Inside an inspection robot, two frames carry a camera unit of 14 kg above a steel tub. This is the rear one; 200 a year. Sizes run from the centreline, from the ground, and from an upright plane through the rear edge of the head plate.
- Tub: upright walls, inner faces 185.5 from the centreline, floor at 134, top edge at 200. Each has four 6.6 holes, 15 and 56 behind the plane, at heights of 149 and 176. Screws come from outside.
- Head plate: underside at 491.5, with 6.6 holes 30 and 85 either side, 15 ahead of the plane.
- Electronics plate: top face at 287.5, with 6.6 holes 168 either side, 57 behind the plane. It hangs from this part.
- Motors and electronics pass through the plane, up to 136 from the centreline and 350 high.
- Two rubber buffers of 15, 118 either side and 20 ahead, bring down 300 N at a height of 494 when someone leans on the roof.
- Sway spoils the pictures.

Sway decides this part, not strength. At 1 g sideways each of the four legs takes about 34 N. Over the 250 mm from the tub's edge to the top beam, fixed at both ends, that gives 34 × 125 / 596 mm³ = 7 MPa in the web of a leg, which is only 34.5 wide at the tub's edge.

I fold it from 3 mm 5052-H32, which bends round an inner radius of 3 where 6061-T6 would be likely to crack. The web is a gate: legs 45.5 wide beside the electronics, widening through sloped corners into the top beam. Its opening is 280 wide, which clears the 136 asked for.

Side flanges stiffen the legs and take the wall screws in shear. They are 67 deep at the bolts and taper from 44 to 24 above the electronics. Two tabs fold inwards over the electronics plate. The top lip runs 26 forwards under the head plate and is 320 wide, so it also lies under both buffers.

Fourteen clinched M6 nuts give threads where no spanner reaches.

The model, in build123d:

```python
"""Rear portal."""

from build123d import *

ADD = Mode.ADD
CUT = Mode.SUBTRACT
X, Y, Z = Vector(1, 0, 0), Vector(0, 1, 0), Vector(0, 0, 1)


def grid(us, vs):
    return [(u, v) for u in us for v in vs]


def both(u):
    return (-u, u)


STEEL_T = 2.5
TUB_HALF = 188
SHELF_Z = 287.5
PLATE_T = 6
TOP_PLATE_Z = 501.5
HEAD_PLATE_T = 10
PORTAL_FOOT = (100, 138)
PORTAL_LEG_X = (115, 140)
PORTAL_WAIST_Z = (335, 470)
PORTAL_T = 3
PORTAL_TOE_X = 160
PORTAL_KNEE_Z = 400
PORTAL_BEAM = (95, 450)
PORTAL_LIP = 26
PORTAL_FLANGE = (67, 44, 24)
PORTAL_BOLTS, PORTAL_TAB = [grid((15, 56), (foot + 11, 176)) for foot in PORTAL_FOOT], (158, 47)
TAB_SCREWS, LIP_SCREWS = grid(both(168), [57]), grid((-85, -30, 30, 85), [-15])
CLINCH = {4: (5.4, 7.9, 2), 5: (6.4, 8.7, 2), 6: (8.7, 11, 4)}  # self-clinching nuts: hole, body, height


def outline(corners):
    """A sketch through corners (u, v) or (u, v, radius)."""
    with BuildSketch() as sketch:
        Polygon(*[c[:2] for c in corners], align=None)
        for u, v, radius in (c for c in corners if len(c) > 2):
            fillet(sketch.vertices().sort_by_distance((u, v, 0))[0], radius)
    return sketch.sketch


def discs(d, centres=((0, 0),)):
    with BuildSketch() as sketch:
        with Locations(*centres):
            Circle(d / 2)
    return sketch.sketch


def on_plane(plane, sketch, start, end, mode=ADD, taper=0):
    """Extrudes a sketch between two heights over a plane."""
    return extrude(plane.offset(start) * sketch, amount=end - start, dir=plane.z_dir, taper=taper, mode=mode)


def along_x(sketch, start, end, mode=ADD):
    """The sketch is drawn in y and z."""
    return on_plane(Plane.YZ, sketch, start, end, mode)


def along_y(sketch, start, end, mode=ADD):
    """The sketch is drawn in x and z."""
    return on_plane(Plane.XZ, sketch, -start, -end, mode)


def along_z(sketch, start, end, mode=ADD, taper=0):
    return on_plane(Plane.XY, sketch, start, end, mode, taper)


def facing(point, way=Z, x_dir=None):
    """A place whose z points the given way."""
    way = Vector(way)
    return Plane(point, x_dir=x_dir or (Y if abs(way.X) > 0.5 else X), z_dir=way).location


def holes(places, d, depth, lead=1):
    """Drills into the face at each place."""
    with Locations(*[place * Pos(0, 0, (lead - depth) / 2) for place in places]):
        Cylinder(d / 2, depth + lead, mode=CUT)


def level(points, z, way=Z):
    return [facing((x, y, z), way) for x, y in points]


def strip(path, t, radius=None):
    """The section of a bent sheet: its one face follows the path, and the metal lies to the left."""
    inside = [0, *(radius if isinstance(radius, tuple) else [radius or t] * (len(path) - 2)), 0]
    points = [Vector(p) for p in path]
    ways = [(b - a).normalized() for a, b in zip(points, points[1:])]
    near, far = [], []
    for point, a, b, radius in zip(points, ways[:1] + ways, ways + ways[-1:], inside):
        other, turn = point + Z.cross(a + b) * (t / (1 + a.dot(b))), a.cross(b).Z
        radii = ((), ()) if abs(turn) < 1e-6 else ((radius + t,), (radius,)) if turn > 0 else ((radius,), (radius + t,))
        near.append((point.X, point.Y, *radii[0]))
        far.append((other.X, other.Y, *radii[1]))
    return outline(near + far[::-1])


WALL_X, PORTAL_TOP = TUB_HALF - STEEL_T, TOP_PLATE_Z - HEAD_PLATE_T
k = 1

foot, leg, (beam_x, beam_z), (wide, waist, narrow), (tab_x, tab_y) = PORTAL_FOOT[k], PORTAL_LEG_X[k], PORTAL_BEAM, PORTAL_FLANGE, PORTAL_TAB
shoulder, root, tab_top = PORTAL_TOP - 4 * PORTAL_T, SHELF_Z - 2 * PORTAL_T, SHELF_Z + PORTAL_T
window = [(PORTAL_TOE_X, foot), (leg, root - PLATE_T, 30), (leg, PORTAL_KNEE_Z, 30), (beam_x, beam_z, 12)]
with BuildPart() as frame:
    along_z(strip([(-WALL_X, wide), (-WALL_X, 0), (WALL_X, 0), (WALL_X, wide)], PORTAL_T), foot, shoulder)
    along_x(outline([(waist, root), (wide, root), (wide, shoulder), (narrow, shoulder), (narrow, PORTAL_WAIST_Z[k], 20), (waist, tab_top, 20)]), *both(WALL_X), CUT)
    along_y(outline(window + [(-c[0], *c[1:]) for c in window[::-1]]), 0, PORTAL_T, CUT)
    along_x(strip([(PORTAL_T, shoulder), (PORTAL_T, PORTAL_TOP), (-PORTAL_LIP, PORTAL_TOP)], PORTAL_T), *both(PORTAL_TOE_X))
    tab = along_y(strip([(WALL_X, root), (WALL_X, tab_top), (tab_x, tab_top)], PORTAL_T), tab_y, wide)
    mirror(tab, Plane.YZ)
    along_x(discs(CLINCH[6][0], PORTAL_BOLTS[k]), *both(WALL_X), CUT)
    holes(level(TAB_SCREWS, tab_top) + level(LIP_SCREWS, PORTAL_TOP), CLINCH[6][0], PORTAL_T)

result = frame.part
```
